At each end of a robot's shoulder shaft a cap and an M5 screw clamp a stack of rings against the arm, with about 7 kN. This part is the long link in that stack.

Measured from the arm's centre plane: the 25 mm shaft runs right through. The inner ring of the lever's bearing, about 28.8 mm across, ends at 40 mm. The arm's side plate lies from 42 to 53 mm and has a 29 mm hole. At 102.3 mm comes a shim of 25 × 35 mm, and then the cheek's bearing. A fixed ring with a 38.6 mm bore surrounds the shaft from about 92 to 103 mm; there is no seal but the bearing's own, yet swarf and mist should stay out of the bearing. The part turns with the arm. There are two in each robot, so 300 a year.

Two diameters settle this sleeve. Through the side plate it is 28.5 mm, which passes the 29 mm hole and presses on the inner ring of the lever's bearing only. From 53.5 mm outward it is 38 mm, so it runs in the fixed ring's bore with 0.3 mm all round; that narrow gap, 8.5 mm long, keeps swarf out without a rubbing seal. Mist can still creep through it, and only the bearing's own seals stop that.

A 1.5 mm chamfer leaves an outer face 35 mm wide, which backs the whole shim. The length is 62.3 mm, and the bore of 25.1 mm slides over the shaft.

The step to 38 mm stands 0.5 mm off the side plate. The inner ring of a standard bearing may be 0.12 mm narrower than its nominal 7 mm, and the sleeve then sits that much further in. A step only 0.1 mm off would land on the plate and leave the lever's bearing unclamped; this one keeps 0.5 − 0.12 = 0.38 mm for the tolerances of arm and plate.

The thin end carries the clamp force: 7,000 / (π/4 × (28.5² − 25.1²)) = 49 N/mm², which 6061 bears well. Bore and thin end are turned in one chucking, the outer face in a second. It is then anodised.

The part in CadQuery (millimetres):

```python
"""Shoulder sleeve. Lies between the lever's bearing and the shim of the cheek's, and passes the cap's pull on."""

import cadquery as cq

CHEEK_IN = 103
LEVER_IN = 33
LEVER_BEARING = (25, 37, 7)
HUB_BEARING = (25, 47, 12)
SHOULDER_BEARING = HUB_BEARING
LEAD_IN = 0.5
CLAMP_GAP = 0.2
SIDE_OUT = 53
SLEEVE_D = 28.5
SHOULDER_SHIM = (35, 0.5)
SHOULDER_IN = CHEEK_IN - CLAMP_GAP

inner, outer, bore = LEVER_IN + LEVER_BEARING[2], SHOULDER_IN - SHOULDER_SHIM[1], SHOULDER_BEARING[0] + 0.1
step = SIDE_OUT + 0.5  # stays off the side plate, even if the lever bearing's inner ring is 0.12 narrow

shoulder = (
    cq.Workplane("XY", origin=(0, 0, step))
    .circle(38 / 2)
    .extrude(outer - step)
    .faces("<Z").edges().chamfer(LEAD_IN)
    .faces(">Z").edges().chamfer(1.5)
)
sleeve = (
    cq.Workplane("XY", origin=(0, 0, inner))
    .circle(SLEEVE_D / 2)
    .extrude(step - inner)
    .faces("<Z").edges().chamfer(0.3)
    .union(shoulder)
    .faces(">Z").workplane().hole(bore)
    .faces(">Z").edges(cq.selectors.RadiusNthSelector(0)).chamfer(LEAD_IN)
)

result = sleeve
```
